This cap closes one end of a camera head's housing and carries a tilt bearing and the whole tilt drive. Datum: tilt axis and the cap's inner face; x ahead, y up; mm.

- Housing end, 2.6 outward of that face: 130 wide, y -99 to 79, corners cut 18 below, 13 above. Opening ±58, -89 to 72, cut 28 and 30, corners rounded 9. M4 threads right through its 12 flange (±48, 61), (±47, -77); gasket, 0.4 when squeezed.
- Bearing 25 x 42 x 9, flush inside; seal 25 x 37 x 5 outside it.
- Inside: worm bracket, M4 (0 and ±20, 56); motor, M3 (38, -62), (38, -42); encoder, M3 (-28.3, -24.3), (-33.8, -16); standoffs, M4 (-38, 10), (50, -30), (-40, -42).
- Two 4 mm stop pins (±24.4, 5.3) take 320 N, 7 from the face.

A turning hub starts 16 outward. Drips, dust; 200 a year.

Worm bracket, bearing and stops must agree with one axis, so I seat them all in one piece, milled from 6061 plate in two set-ups.

A 3 mm spigot, 0.05 smaller all round than the opening, centres the cap in the housing. The plate outside it is 12 mm, so the whole is 15 thick and stays 1 mm off the hub. The bearing goes in from inside against a shoulder, where the bore steps from 42 to 37 mm for the seal.

All drive threads are blind, so no water follows their screws. The housing's screws sink into 7.6 mm counterbores, 4.5 deep. Their threads run through the flange into the housing, and drips could follow them, so these four must be set in thread sealant. The outer edge has an 11 mm bevel.

The stop pins are pressed 10.5 mm deep. Their load, 320 N about 12 mm from the middle of that seat, gives some 60 MPa at the hole's mouth, well under the alloy's yield. The holes end 4 mm short of the outside.

The part in CadQuery (millimetres):

```python
"""Drive cap."""

import math
import cadquery as cq

N_THREAD = 15.88  # 5/8-24 UNEF of a type N coaxial connector
PITCH = {3: 0.5, 4: 0.7, 5: 0.8, 6: 1, 8: 1.25, N_THREAD: 1.06, 22: 1.5, 30: 1.5}
CLEAR = {3: 3.4, 4: 4.5, 5: 5.5, 6: 6.6, 8: 9}
LEAD_IN = 0.5
GRIP = 0.008
HOUSING_Z = 722
HOUSING_TOP = 900
TILT_Z = 821
CAP_T = 12
CAP_BEVEL = 11
TOP_BEVEL, BOTTOM_BEVEL = 13, 18
HEAD_L = 130
CAP_SPIGOT = 3
CAP_SCREWS = [(-48, 61), (48, 61), (-47, -77), (47, -77)]
OPENING = (58, -89, 72, 28, 30)  # in the housing's ends: half width, bottom, top, lower and upper corner cuts
TILT_BEARING = (25, 42, 9)
TILT_SEAL = (25, 37, 5)
LOOP_BACK = 50
CLAMP_RISE = 10
CLAMP_TAB = 12
CARRIER_POSTS = [(50, -30), (-40, -42)]
BRACKET_SCREWS = [(x, 56) for x in (-20, 0, 20)]
STEPPER_SCREWS = [(38, -62), (38, -42)]
PIN_D, PIN_R, STOP_PIN_DEPTH, FLAG_ANGLE, TILT_RANGE, OVERRUN = 4, 25, 10.5, 270, 90, 3
STOP_ANGLE = TILT_RANGE + OVERRUN + 2 * math.degrees(math.asin(PIN_D / 2 / PIN_R))
READER_R = 37
READER_ANGLE = 213


def polar(r, angle, middle=(0, 0)):
    return middle[0] + r * math.cos(math.radians(angle)), middle[1] + r * math.sin(math.radians(angle))


CLAMP_POST = (CLAMP_TAB - LOOP_BACK, CLAMP_RISE)  # on the drive cap
READER = polar(READER_R, READER_ANGLE)


def bore(part, points, d, depth):
    return part.copyWorkplane(cq.Workplane("XY")).pushPoints(points).hole(d, depth)


def tapped(part, points, d, depth):
    """A blind thread, drilled two pitches deeper."""
    part = bore(part, points, d, depth)
    return bore(part, points, d - PITCH[d], depth + 2 * PITCH[d])


def octagon(half, low, high, low_cut, high_cut, radius=0):
    """A rectangle with its corners cut off at 45 degrees."""
    right = [(half - low_cut, low), (half, low + low_cut), (half, high - high_cut), (half - high_cut, high)]
    outline = cq.Sketch().polygon([*right, *[(-x, y) for x, y in right[::-1]], right[0]])
    if radius:
        outline = outline.vertices().fillet(radius).reset()
    return outline


def drive_holes(part):
    """The threads that carry a worm drive: its bracket, its stepper and its encoder's reader."""
    part = tapped(part, BRACKET_SCREWS, 4, 7.2)
    reader_screws = [polar(k * 5, READER_ANGLE + 90, READER) for k in (1, -1)]
    return tapped(part, STEPPER_SCREWS + reader_screws, 3, 6)


def head_outline():
    """The tilt housing seen from its side, about the tilt axis."""
    return octagon(HEAD_L / 2, HOUSING_Z - TILT_Z, HOUSING_TOP - TILT_Z, BOTTOM_BEVEL, TOP_BEVEL)


def head_opening(inset=0):
    half, low, high, low_cut, high_cut = OPENING
    cut = inset * (2 - math.sqrt(2))
    return octagon(half - inset, low + inset, high - inset, low_cut - cut, high_cut - cut, 9 - inset)


def side_cap():
    """A bevelled cap that carries a tilt bearing and its seal, located in the housing by a spigot."""
    outer, seat = -CAP_SPIGOT - CAP_T, TILT_BEARING[1] - GRIP
    below = cq.Workplane("XY", origin=(0, 0, outer))
    plate = below.placeSketch(head_outline()).extrude(CAP_T).faces("<Z").edges().chamfer(CAP_BEVEL)
    spigot = (
        cq.Workplane("XY", origin=(0, 0, -CAP_SPIGOT))
        .placeSketch(head_opening(0.05))
        .extrude(CAP_SPIGOT)
        .faces(">Z")
        .edges()
        .chamfer(LEAD_IN)
    )
    pocket = (
        cq.Workplane("XZ")
        .polyline([
            (0, 0),
            ((seat + 1) / 2, 0),
            (seat / 2, -LEAD_IN),
            (seat / 2, -TILT_BEARING[2]),
            (TILT_SEAL[1] / 2, -TILT_BEARING[2]),
            (TILT_SEAL[1] / 2, outer),
            (0, outer),
        ])
        .close()
        .revolve(360, (0, 0, 0), (0, 1, 0))
    )
    heads = cq.Workplane("XY", origin=(0, 0, outer)).pushPoints(CAP_SCREWS).circle(7.6 / 2).extrude(4.5)
    shanks = cq.Workplane("XY", origin=(0, 0, outer)).pushPoints(CAP_SCREWS).circle(CLEAR[4] / 2).extrude(CAP_T)
    return plate.union(spigot).cut(pocket).cut(heads).cut(shanks)


cap = drive_holes(side_cap())
stop_pins = [polar(PIN_R, FLAG_ANGLE + k * STOP_ANGLE) for k in (1, -1)]
cap = bore(cap, stop_pins, PIN_D - 0.02, STOP_PIN_DEPTH + 0.5)
cap = tapped(cap, [CLAMP_POST, *CARRIER_POSTS], 4, 7.5)

result = cap
```
